Between the two brittle guide plates of a probe card's needle head (about 9 ppm/K, used at 15 to 85 °C), one part keeps their facing surfaces 2.75 mm apart and leaves room for needles within x ±9.5, y −11.1 to 11.7, whose force bypasses it. From head centre, the lower plate, 68 across, takes eight M2 screws on radius 30, from 22.5°; the upper plate, 53 across, 36 wide and 1.8 thick, takes four M2 at (±14.3, ±14.3) and stands 0.05 proud of the opposite face; 2.5 and 2 dowels at x 24 and −24 place both plates and a 0.05 film, 25×28 with 53×6 ears, lying against the upper plate. That opposite face sits on a shimmed ring, with four M1.6 screws on radius 30, from 0°, and two 2 mm dowels at (±30.5, −6); 100 a year.

Ceramic plates screwed to a metal that grows faster are strained as the head warms. Across the 60 screw circle, 430 stainless outgrows them by about 60 × 1.4e-6 × 65 = 0.005 at 85 °C, where 304 would reach 0.03.

The spacer is a turned disc, 68 across and 4.5 thick, milled from one side and ground parallel, because its faces set how the plates stand to each other. A recess 54 across and 1.75 deep sinks the upper plate to its 0.05 stand-out and leaves 2.75 of metal, all of it thread for that plate's M2 screws. The chamber through the middle, 23 × 26, clears the needles by at least 0.8.

A step 0.1 deeper than the recess gives the 0.05 film a ledge, so the upper plate doesn't pinch it. The plate dowels are held tight, in holes 0.02 under size. The ring's dowels slide in holes 0.02 over size, one of them lengthened by 0.2, so the head lifts off without jamming.

CAD program (FreeCAD, mm):

```python
"""Head spacer, drawn upside down: z = 0 is the face that sits on the ring, and the lower plate lies on top."""

from math import cos, radians, sin
import FreeCAD as App
import Part
from FreeCAD import Vector


def ring_of(radius, count, start=0):
    angles = [radians(start + 360 * k / count) for k in range(count)]
    return [(radius * cos(a), radius * sin(a)) for a in angles]


def four(x, y):
    return [(x, y), (-x, y), (-x, -y), (x, -y)]


CLEAR = {1.6: 1.8, 2: 2.2, 3: 3.4, 4: 4.5}
SLIP, TIGHT = 0.02, 0.02  # a dowel's hole is reamed over where the piece comes off, and under where the dowel stays
GROWTH = 0.2  # the second hole of a loose piece is so much longer than wide
HEAD_D = 68
PLATE_SCREWS = ring_of(30, 8, 22.5)
HEAD_SCREWS = ring_of(30, 4)
UPPER_SCREWS, PLATE_DOWELS, HEAD_DOWELS = four(14.3, 14.3), ring_of(24, 2), [(30.5, -6), (-30.5, -6)]
DOWEL_D = 2
PLATE_DOWEL_DS = (2.5, DOWEL_D)  # unequal, to key the guide plates and the film
SHIM_T = 0.2
SPACER_T, SPACER_RECESS_D, CHAMBER, CHAMBER_R = 4.5, 54, (23, 26), 3.5
UPPER_T = 1.8
UPPER_GAP = 0.15
FILM_ROOM = (25.6, 28.6)
FILM_FLOAT = 0.1
FILM_EAR_ROOM = (53.6, 7)
FILM_Z = UPPER_GAP + UPPER_T - SHIM_T  # from the spacer's seat


def rounded_box(length, width, radius, height):
    """A box centred on the z axis, with its upright edges rounded."""
    box = Part.makeBox(length, width, height, Vector(-length / 2, -width / 2, 0))
    upright = [e for e in box.Edges if e.BoundBox.ZLength > height / 2]
    return box.makeFillet(radius, upright)


def slot(spacing, width, height, x=0, y=0):
    """A slot along x, with the given spacing of its end centres."""
    a, r = spacing / 2, width / 2
    edges = [
        Part.LineSegment(Vector(x - a, y - r, 0), Vector(x + a, y - r, 0)).toShape(),
        Part.Arc(Vector(x + a, y - r, 0), Vector(x + a + r, y, 0), Vector(x + a, y + r, 0)).toShape(),
        Part.LineSegment(Vector(x + a, y + r, 0), Vector(x - a, y + r, 0)).toShape(),
        Part.Arc(Vector(x - a, y + r, 0), Vector(x - a - r, y, 0), Vector(x - a, y - r, 0)).toShape(),
    ]
    return Part.Face(Part.Wire(edges)).extrude(Vector(0, 0, height))


def dowel_holes(places, size, depth):
    """A round hole, and a slot that points at it."""
    return [
        Part.makeCylinder((size + SLIP) / 2, depth, Vector(*places[0], 0)),
        slot(GROWTH, size + SLIP, depth, *places[1]),
    ]


spacer = Part.makeCylinder(HEAD_D / 2, SPACER_T)
spacer = spacer.cut(rounded_box(*CHAMBER, CHAMBER_R, SPACER_T))
spacer = spacer.cut(Part.makeCylinder(SPACER_RECESS_D / 2, FILM_Z))

film_room = rounded_box(*FILM_ROOM, CHAMBER_R, FILM_Z + FILM_FLOAT)
ear_room = slot(FILM_EAR_ROOM[0] - FILM_EAR_ROOM[1], FILM_EAR_ROOM[1], FILM_Z + FILM_FLOAT)
spacer = spacer.cut(film_room.fuse(ear_room).removeSplitter())

holes = []
for places, d in (
    (PLATE_SCREWS + UPPER_SCREWS, 2),
    (HEAD_SCREWS, CLEAR[1.6]),
    *zip([[place] for place in PLATE_DOWELS], [d - TIGHT for d in PLATE_DOWEL_DS]),
):
    for x, y in places:
        holes.append(Part.makeCylinder(d / 2, SPACER_T, Vector(x, y, 0)))
holes += dowel_holes(HEAD_DOWELS, DOWEL_D, SPACER_T)
spacer = spacer.cut(holes).removeSplitter()

result = spacer
Part.show(result)
```
